- Holds two side-scan sonar arrays under a boom, between a survey boat's hulls.
- Datum: the boom's underside on the boat's centreline, midway along the arrays.
- Boom: 38.1 mm square aluminium tube. It runs aft from 220 mm ahead of the datum.
- Arrays: 560 × 64 × 48 mm, 3 kg each, with flat backs and two M8 bolts 500 mm apart on the middle line. One looks to each side, 20° below the horizontal.
- Load: 400 N on one array, from ahead or from the side.
- Always in brackish or salt water when at work.
- Made 12 times a year.

Both arrays need a flat seat at a fixed angle, and one sheet with two folds gives them that. Each side is bent through 110°, so it runs down and inward, and an array bolted to its outside looks 20° below the horizontal.

The top is 180 mm wide between the folds' corners, which leaves room to weld the boom along its middle. The skirts are 78 mm deep and the holes lie 46 mm down them. An array's 64 mm back then starts 14 mm from the corner, beyond the bend's curve. At 540 mm long, the sheet reaches 20 mm past the middle of each 9 mm bolt hole.

A 400 N push from the side bends the top most, beside the boom: 400 × 52 / 755 mm³ = 28 MPa in 3.04 mm sheet. From ahead, each bolt bears with 200 / (8 × 3.04) = 8 MPa. 5052-H32 folds at a 5 mm inside radius, welds well and resists salt water.

The model, in FreeCAD:

```python
"""Sonar carrier."""

import math
import FreeCAD as App
import Part
from FreeCAD import Vector

SHEET = 3.04
SIDES = (-1, 1)
CLEAR = {3: 3.4, 4: 4.5, 5: 5.5, 6: 6.6, 8: 9}  # clearance holes


def sin(angle):
    return math.sin(math.radians(angle))


def cos(angle):
    return math.cos(math.radians(angle))


def folded(points, radius, thickness):
    """The section of a folded sheet whose middle line runs through the points; radius is inside."""
    # The points lie in the YZ plane and every bend turns clockwise seen from +x.
    points = [Vector(0, y, z) for y, z in points]
    along = [(b - a).normalize() for a, b in zip(points, points[1:])]
    normals = [Vector(1, 0, 0).cross(u) for u in along]
    middle = radius + thickness / 2
    skins, starts, ends = [], [], []
    for r in (radius, radius + thickness):
        edges = []
        last = points[0] + normals[0] * (r - middle)
        starts.append(last)
        for i in range(1, len(points) - 1):
            outward = (normals[i - 1] + normals[i]).normalize()
            half_turn = along[i - 1].getAngle(along[i]) / 2
            center = points[i] - outward * (middle / math.cos(half_turn))
            first = center + normals[i - 1] * r
            second = center + normals[i] * r
            edges.append(Part.LineSegment(last, first).toShape())
            edges.append(Part.Arc(first, center + outward * r, second).toShape())
            last = second
        end = points[-1] + normals[-1] * (r - middle)
        edges.append(Part.LineSegment(last, end).toShape())
        ends.append(end)
        skins.append(edges)
    inner, outer = skins
    start_cap = Part.LineSegment(starts[1], starts[0]).toShape()
    end_cap = Part.LineSegment(ends[0], ends[1]).toShape()
    return Part.Face(Part.Wire(inner + [end_cap] + outer[::-1] + [start_cap]))


CARRIER_L, CARRIER_HALF, CARRIER_SKIRT, CARRIER_BEND, ARRAY_DOWN = 540, 90, 78, 110, 46
ARRAY_SCREWS = [(-250, 0), (250, 0)]

half = [(CARRIER_HALF, -SHEET / 2), (CARRIER_HALF + CARRIER_SKIRT * cos(CARRIER_BEND), -SHEET / 2 - CARRIER_SKIRT * sin(CARRIER_BEND))]
section = folded([(-y, z) for y, z in half[::-1]] + half, 5, SHEET)
section.translate(Vector(-CARRIER_L / 2, 0, 0))
carrier = section.extrude(Vector(CARRIER_L, 0, 0))

holes = []
for side in SIDES:
    normal = Vector(0, side * sin(CARRIER_BEND), cos(CARRIER_BEND))
    across = normal.cross(Vector(1, 0, 0))
    origin = Vector(0, side * (CARRIER_HALF + ARRAY_DOWN * cos(CARRIER_BEND)), -SHEET / 2 - ARRAY_DOWN * sin(CARRIER_BEND))
    for x, y in ARRAY_SCREWS:
        place = origin + Vector(x, 0, 0) + across * y
        holes.append(Part.makeCylinder(CLEAR[8] / 2, 2 * SHEET, place - normal * SHEET, normal))

result = carrier.cut(holes)
Part.show(result)
```
